This is the side wall of a tracked robot's welded hull; 120 are needed a year. Positions are (y rearward from the vehicle's middle, z above ground), in mm. A 4 mm floor, its underside at z 70, runs from y -482 to 530, rises in front to (-514, 94) and behind to a rear wall, which stands at y 580 from z 120 up; a top frame lies at z 344. Outside, a track unit takes four M12 bolts at (290, 205), (160, 110), (-60, 100) and (-268, 205), and a drive housing has an 80 spigot at (470, 155) with six M10 on a 112 circle. Two M8 at (-506, 130) and (-506, 300) hold the nose. A rope beam, 50 x 30, is welded on near (-535, 182). The track carries up to 4.8 kN, 110 mm outboard. A 22 mm tow pin at (602, 160) pulls with 5 kN. It works outdoors, in water.

Floor, track, drive and nose all bolt or weld to this wall, so one flat plate with all holes cut in the same pass keeps drive and track in line. I use 5 mm S355, laser cut, and powder coated after welding. All holes go straight through, so the same plate serves left and right.

The track's offset load makes 4.8 kN × 0.11 m = 530 N·m. The bolt rows lie about 100 mm apart in height, so each pair takes 5.3 kN.

The outline stands 5 mm below the floor and 5 mm behind the rear wall, which leaves a ledge for fillet welds. At the front an ear reaches out to the rope beam. At the rear another forms the tow eye, with a 24 mm hole and 12 mm of steel behind it: 5 kN over 2 × 12 × 5 mm² is 42 MPa in shear. That saves a welded-on lug.

CAD program (FreeCAD, mm):

```python
"""Hull side. The ear at its front carries the rope beam; the one at its rear is a tow eye.
The plate lies flat: the program's x is the vehicle's y, its y the height above ground, and its z the plate's thickness."""

import math
import FreeCAD as App
import Part
from FreeCAD import Vector

CLEARANCE = {3: 3.4, 4: 4.5, 5: 5.5, 6: 6.6, 8: 9, 10: 11, 12: 13.5, 16: 18}  # ISO 273 medium, but for M16, which has 17.5 there
HULL_WALL = 5
FLOOR_Z, HULL_TOP, HULL_FRONT, HULL_REAR = 70, 344, -520, 580
TOW_EYE = (HULL_REAR + 22, 160, 24)
CHEEK_SCREWS = [(-506, 130), (-506, 300)]
TRACK_R = 155
SPROCKET_Y = 470
TENSION_LUG_Y = -60
BEAM_BOSSES = [(290, 205), (160, 110), (TENSION_LUG_Y, 100), (-268, 205)]
HOUSING_CIRCLE = 112
HOUSING_SPIGOT = 80


def polar(d, angle):
    return d / 2 * math.cos(math.radians(angle)), d / 2 * math.sin(math.radians(angle))


def ring(centre, d, count):
    """Places on a bolt circle, evenly spaced."""
    offsets = [polar(d, i * 360 / count) for i in range(count)]
    return [(centre[0] + x, centre[1] + y) for x, y in offsets]


def outline(points, radius, thickness):
    """A polygonal plate, its corners rounded."""
    corners = [Vector(x, y, 0) for x, y in points]
    plate = Part.Face(Part.makePolygon(corners + corners[:1])).extrude(Vector(0, 0, thickness))
    return plate.makeFillet(radius, [e for e in plate.Edges if e.BoundBox.ZLength > thickness / 2])


def bore(places, d, depth):
    return [Part.makeCylinder(d / 2, depth, Vector(x, y, 0)) for x, y in places]


rear, (y, z, d) = HULL_REAR + 5, TOW_EYE
nose = [(HULL_FRONT, 198), (-550, 191), (-542, 153), (HULL_FRONT, 145)]
eye = [(rear, z - 36), (y + d, z - 14), (y + d, z + 14), (rear, z + 36)]
part = outline([(rear, HULL_TOP), (HULL_FRONT, HULL_TOP), *nose, (HULL_FRONT, 92), (-484, FLOOR_Z - 5), (532, FLOOR_Z - 5), (rear, 118), *eye], 2, HULL_WALL)
drive = (SPROCKET_Y, TRACK_R)
holes = bore([drive], HOUSING_SPIGOT + 0.4, HULL_WALL)
holes += bore(ring(drive, HOUSING_CIRCLE, 6), CLEARANCE[10], HULL_WALL)
holes += bore(BEAM_BOSSES, CLEARANCE[12], HULL_WALL)
holes += bore(CHEEK_SCREWS, CLEARANCE[8], HULL_WALL)
holes += bore([(y, z)], d, HULL_WALL)

result = part.cut(holes)
Part.show(result)
```
